Wanted: the sole structure for an exoskeleton foot, the same for left and right. The wearer's shoe, up to 280 mm long, stands on it.

Measure from the floor point under the ankle, x rearward. Four force sensors, 40 mm across, stand at x −240 and 60, y ±43, on feet that bring their tops to z 34. Each has four M4 threads on a 28 mm circle, at 45° to x, and a foot 48 mm across, which widens to 54 mm below z 12. The heel bracket has a tongue 35.9 mm wide from x 4 to 97, underside z 27, which carries the leg's load. It has M8 threads at x 16, 42 and 70, y 0. Straps of 38 mm webbing come up beside the shoe at x −131 and −24. A 64 × 56 mm sensor board and its leads need cover underneath. The heel cup has holes at x −44 and −6, y ±61, and moves back in three 6 mm steps. Keep the top within 45 mm of the floor; the wearer stands that much taller.

The ankle can press the toes down with 190 N m. Indoor floors, 24 a year.

The sensor tops at 34 mm and the 45 mm limit leave little height, so the deck lies at 42 mm: 8 mm of metal over each sensor. The plate is 352 mm long, 138 mm wide at the sensors and 25 mm deep at its rim. It is milled from 7075 plate and anodised.

- From below, bays thin the deck to 3 mm between rims and strap beds. They save mass and house the board and leads.
- A 36 mm slot takes the heel bracket's tongue, so its sides carry twist and the screws are loaded mainly in tension.
- Straps pass out through slots in the rim, under the deck, where the shoe can't rub them. The webbing turns up over the slots' upper outer edges and would fray on sharp ones, so the slots' mouths are rounded to 2 mm.
- Rows of tapped holes 6 mm apart set the heel cup.

The rear strap slot is the weak section. The toe load is 190 / 0.24 = 792 N, 231 mm from the rear end of the relief under it: 183 N m. With about 40,000 mm⁴ and 15.8 mm to the lower edge, that is 72 MPa, before local bending round the slot.

CAD program (CadQuery, mm):

```python
"""Foot plate."""

import cadquery as cq

BOTH = (-1, 1)
PITCH = {3: 0.5, 4: 0.7}
CLEARANCE = {4: 4.5, 8: 9}
SUNK_HEAD = {4: 8.96}
PLUG_SEAT = 9
BOARD_T = 1.6
SHELL_T = 3
DECK, SOLE, FOOT_HALF, TOE_X, HEEL_X, SENSOR_Y, CORNER_D = 42, 17, 67, -240, 60, 43, 52
SENSOR_TOP = 34
SENSOR_D = 40
SENSORS = [(x, SENSOR_Y * i, i, inward) for x, inward in ((TOE_X, 1), (HEEL_X, -1)) for i in BOTH]
TENON_HALF = 18
TENON_FRONT = 4
TENON_BED = 27
HEEL_SCREWS = [(x, 0) for x in (16, 42, 70)]
TOE_STRAP_X, INSTEP_STRAP_X, STRAP_HALF, STRAP_BED = -131, -24, 19, 32  # 38 mm webbing
STRAPS = (TOE_STRAP_X, INSTEP_STRAP_X)
STRAP_SCREWS = [(x, 46 * i) for x in STRAPS for i in BOTH]
FOOT_PLUGS = [(x, 31) for x in (-203, -71)]
SOLE_BOARD_Z = 33
SOLE_BOARD_HOLES = [(-90 + 14 * i, 23 * j) for i in BOTH for j in BOTH]
SOLE_SCREWS = [(x, y * i) for x, y in ((-178, 61), (-92, 61), (14, 58)) for i in BOTH]
LEAD_GROOVE_Y = 11
LEAD_GROOVE = 3.2
HEEL_HALF = 54
HEEL_SETTINGS = (0, 6, 12, 18)  # the counter goes back hole by hole, until the wearer's ankle stands on the pitch axis
COUNTER_SCREWS = [(x + setting, (HEEL_HALF + 7) * i) for setting in HEEL_SETTINGS for x in (-44, -6) for i in BOTH]


def block(x0, x1, y0, y1, z0, z1, radius=0):
    """A block between these limits, with its upright edges rounded."""
    body = cq.Workplane("XY").box(abs(x1 - x0), abs(y1 - y0), z1 - z0)
    if radius:
        body = body.edges("|Z").fillet(radius)
    return body.translate(((x0 + x1) / 2, (y0 + y1) / 2, (z0 + z1) / 2))


def from_above(z):
    return cq.Workplane("XY", origin=(0, 0, z))


def from_below(z):
    return cq.Workplane(cq.Plane((0, 0, z), (1, 0, 0), (0, 0, -1)))


def tapped(part, face, points, d, grip):
    """Blind tapped holes, with two pitches of spare thread and two of core hole."""
    pitch = PITCH[d]
    depth = grip + 2 * pitch
    return part.copyWorkplane(face).pushPoints(points).cboreHole(d - pitch, d, depth, depth + 2 * pitch)


# the plate, with its inside corners rounded, as a cutter leaves them
plate = block(TOE_X, HEEL_X, -FOOT_HALF, FOOT_HALF, SOLE, DECK)
plate = plate.union(block(TOE_X - 20, HEEL_X + 24, -SENSOR_Y, SENSOR_Y, SOLE, DECK))
for x, y, i, inward in SENSORS:
    corner = cq.Workplane(cq.Plane((x, y, SOLE), (inward, 0, 0), (0, 0, 1)))
    plate = plate.union(corner.circle(CORNER_D / 2).extrude(DECK - SOLE))
plate = plate.edges("|Z").fillet(7)
plate = plate.faces(">Z").edges().chamfer(1.5)

# strap slots
for y in (70, -50):
    plate = plate.cut(
        cq.Workplane("XZ", origin=(0, y, 0))
        .pushPoints([(x, STRAP_BED - 2.5) for x in STRAPS])
        .slot2D(2 * (STRAP_HALF + 3), 5)
        .extrude(20)
    )
plate = plate.edges().filter(
    lambda e: abs(abs(e.Center().y) - FOOT_HALF) < 0.01 and STRAP_BED - 6 < e.Center().z < STRAP_BED + 1
).fillet(2)  # the straps turn up over the slots' mouths

# bays in the sole
plate = (
    plate.cut(block(-206, -2, -55, 55, SOLE, STRAP_BED, 7))
    .cut(block(-206, -2, -35, 35, STRAP_BED, DECK - 3, 7))
    .cut(block(-206, -156, -55, 55, STRAP_BED, DECK - 3, 7))
    .cut(block(-106, -49, -55, 55, STRAP_BED, DECK - 3, 7))
    .cut(block(TOE_X - 15, -211, -13, 13, SOLE, DECK - 3, 7))
)
plate = plate.union(from_above(SOLE_BOARD_Z).pushPoints(SOLE_BOARD_HOLES).circle(7 / 2).extrude(7))

# sensor seats
for x, y, i, inward in SENSORS:
    plate = (
        plate.cut(block(x - 70 * inward, x + 26 * inward, y - 25 * i, y + 70 * i, SOLE, SENSOR_TOP - 11, 25))
        .cut(cq.Workplane("XY", origin=(x, y, SENSOR_TOP - 11)).circle((SENSOR_D + 0.4) / 2).extrude(11))
        .cut(block(x, x + 70 * inward, y - 4.5, y + 4.5, SOLE, STRAP_BED))
    )

# tenon bed, lead grooves and strap reliefs
plate = plate.cut(block(TENON_FRONT - 0.2, 110, -TENON_HALF, TENON_HALF, TENON_BED, DECK, 7))
for i in BOTH:
    plate = plate.cut(block(-12, 100, LEAD_GROOVE_Y * i - 2.2, LEAD_GROOVE_Y * i + 2.2, SOLE, SOLE + LEAD_GROOVE))
    for x in STRAPS:
        # the rim is relieved under each strap
        plate = plate.cut(block(x - STRAP_HALF - 5, min(x + STRAP_HALF + 5, -9), 50 * i, 70 * i, SOLE, SOLE + 2.5))

# screw holes
plate = plate.copyWorkplane(from_above(DECK)).pushPoints(STRAP_SCREWS).hole(5, DECK - STRAP_BED)
for x, y, i, inward in SENSORS:
    plate = (
        plate.copyWorkplane(cq.Workplane("XY", origin=(x, y, DECK)))
        .polarArray(28 / 2, 45, 360, 4)
        .cskHole(CLEARANCE[4], SUNK_HEAD[4], 90, DECK - SENSOR_TOP)
    )
plate = plate.copyWorkplane(from_below(SOLE)).pushPoints(HEEL_SCREWS).hole(CLEARANCE[8], TENON_BED - SOLE)
plate = tapped(plate, from_below(SOLE), SOLE_SCREWS, 4, 12 - 4)
plate = tapped(plate, from_above(DECK), COUNTER_SCREWS, 3, 8 - SHELL_T)
plate = tapped(plate, from_below(SOLE_BOARD_Z), SOLE_BOARD_HOLES, 3, 6 - BOARD_T)

# plug seats in the sides
for y in (FOOT_HALF, 4 - FOOT_HALF):
    plate = plate.cut(cq.Workplane("XZ", origin=(0, y, 0)).pushPoints(FOOT_PLUGS).circle(PLUG_SEAT / 2).extrude(4))

result = plate
```
